A block must carry a bought solenoid valve on an air cylinder, lead air between them and slow the piston. Counted from the middle of the valve's foot, both the valve and the cylinder's pad have 3 mm air ports at +17 and −17 mm on the long centreline; the valve is 24 × 44 mm and held by two M3 screws 8 mm either side of that line; the pad is 24 mm wide and runs from −22 to +29 mm. Each stroke fills about 23 cm³ at 5 to 7 bar and should last 1 to 2.5 s. The joints must be airtight up to the top air pressure, 8.3 bar, and 400 are needed a year.

Slowing the piston needs a restriction in each line, and drilling it here saves two adjustable fittings that someone could upset. At 5.5 bar a stroke takes 23 cm³ × 6.5 = 0.15 litres of free air. A 0.4 mm jet passes roughly 0.13 l/s, so filling takes a little over 1 s, and the air leaving through the other jet adds to that. The real time has to be measured.

So fine a drill cannot go deep. A 3 mm hole comes up from the cylinder side, and only the last 1.5 mm below the valve is drilled at 0.4 mm.

Both ends of each passage have a recess 7 mm across and 1.15 mm deep for an O-ring of 1.5 mm cord, squeezed 23%.

The block, 24 × 51 × 23 mm, is milled from 6061 and anodised. Its two M3 screws stand diagonally between the air holes, with their heads sunk 9.5 mm so that the valve sits flat above them.

The model, in CadQuery:

```python
"""Manifold. The origin is on the cylinder's pad, below the middle of the valve, which sits on top."""

import cadquery as cq

PORT_RING = 4
SMALL_CORD = 1.5
SMALL_DEPTH = 1.15
VALVE_H = 24
MANIFOLD_L, MANIFOLD_W, MANIFOLD_SHIFT = 51, 23, 3.5
AIR_D = 3
AIR_HOLES = [(0, -17), (0, 17)]
JET_D, JET_L = 0.4, 1.5  # jets in the manifold slow each stroke; its time has to be measured
VALVE_SCREWS = [(8, 0), (-8, 0)]
MANIFOLD_SCREWS, MANIFOLD_WEB = [(8, -8), (-8, 8)], 13.5
CLEAR = {2: 2.4, 3: 3.4, 4: 4.5, 5: 5.5}
COUNTERBORE = {3: (6, 3.4), 4: (8, 4.4)}
TAPPED = {"front": 8.5, "lid": 10, "box": 9.5, "bracket": 6.6, "manifold": 8.5, "valve": 10, "stem": 15.5, "piston": 13, "coil": 8}  # depths of the blind threads

block = (
    cq.Workplane("XY")
    .box(VALVE_H, MANIFOLD_L, MANIFOLD_W, centered=(True, True, False))
    .translate((0, MANIFOLD_SHIFT, 0))
)
block = (
    block.copyWorkplane(cq.Workplane("XY"))
    .pushPoints(AIR_HOLES).circle(JET_D / 2).cutBlind(MANIFOLD_W)
    .pushPoints(AIR_HOLES).circle(AIR_D / 2).cutBlind(MANIFOLD_W - SMALL_DEPTH - JET_L)
    .pushPoints(AIR_HOLES).circle(PORT_RING / 2 + SMALL_CORD).cutBlind(SMALL_DEPTH)
)
block = (
    block.copyWorkplane(cq.Workplane("XY", origin=(0, 0, MANIFOLD_W)))
    .pushPoints(AIR_HOLES).circle(PORT_RING / 2 + SMALL_CORD).cutBlind(-SMALL_DEPTH)
    .pushPoints(MANIFOLD_SCREWS).cboreHole(CLEAR[3], COUNTERBORE[3][0], MANIFOLD_W - MANIFOLD_WEB)
    .pushPoints(VALVE_SCREWS).hole(3, TAPPED["valve"])
)

result = block
```
